- A pair of these rails carries a drone's tank and legs under its flight deck; each serves one side.
- Datum: the rail's centre; x across, y lengthwise, z up.
- Leg sockets: a solid tongue 35.6 x 15.6 mm enters each end, from y = ±222 to ±168, held by M6 screws from above at y = ±178 and ±211.
- Deck couplings: M8 bolts point up at y = ±69, their 14 mm heads put in from below. Blocks 40 mm wide sit on top there.
- Tank plate: against the outer side at x = 20, with M6 bolts along x at y = -35 and -140 in spacers 10 mm across.
- Room: deck at z = 22, tank at z = -16.
- Load: 214 N down at each leg (y = ±240) in flight. Landing loads pass up to the deck at y = ±211.
- Outdoors, spray mist.
- 8,000 a year.

The tongues need a hollow end and the bolts need flat sides, so box tube suits: 40 x 20 x 2 mm in 6061-T6, whose 36 x 16 mm inside gives the tongue 0.4 mm of play in width and in height. It is sawn to 440 mm and drilled in a jig.

Bending peaks at the coupling bolts: 214 N x 171 mm = 37 N m. With the holes taken out, the section modulus there is about 980 mm³, which gives 37 MPa.

At y = ±69 the top wall has a 9 mm hole for the bolt and the bottom wall a 15 mm one for its head, which then bears inside on the top wall. The tank plate's bolts cross through 10.5 mm holes in both sides. The spacers in them carry the clamping, so thin walls aren't crushed.

All cross holes go right through, so one rail fits both sides of the craft.

The part in CadQuery (millimetres):

```python
"""Module rail."""

import cadquery as cq

CLEAR = {3: 3.4, 4: 4.5, 5: 5.5, 6: 6.6, 8: 9}  # ISO 273 medium

COUPLING_Y = 69
SOCKET_Y_LEG = 240
MODULE_RAIL = (40, 20, 2)
MODULE_RAIL_L = 440
TONGUE_BOLTS = (29, 62)
HANGER_BOLT_YS = (-35, -140)
SPACER_HOLE = 10.5

RAIL_BOLT_YS = [side * (SOCKET_Y_LEG - y) for side in (-1, 1) for y in TONGUE_BOLTS]

width, height, wall = MODULE_RAIL
rail = (
    cq.Workplane("XZ")
    .rect(width, height)
    .rect(width - 2 * wall, height - 2 * wall)
    .extrude(MODULE_RAIL_L / 2, both=True)
    .copyWorkplane(cq.Workplane("XY"))
    .pushPoints([(0, y) for y in RAIL_BOLT_YS])
    .circle(CLEAR[6] / 2)
    .cutBlind(height)
    .copyWorkplane(cq.Workplane("XY"))
    .pushPoints([(0, COUPLING_Y), (0, -COUPLING_Y)])
    .circle(CLEAR[8] / 2)
    .cutBlind(height)
    .copyWorkplane(cq.Workplane("XY"))
    .pushPoints([(0, COUPLING_Y), (0, -COUPLING_Y)])
    .circle(15 / 2)
    .cutBlind(-height)  # the bolts' heads pass here
    .copyWorkplane(cq.Workplane("YZ"))
    .pushPoints([(y, 0) for y in HANGER_BOLT_YS])
    .circle(SPACER_HOLE / 2)
    .cutBlind(width, both=True)
)

result = rail
```
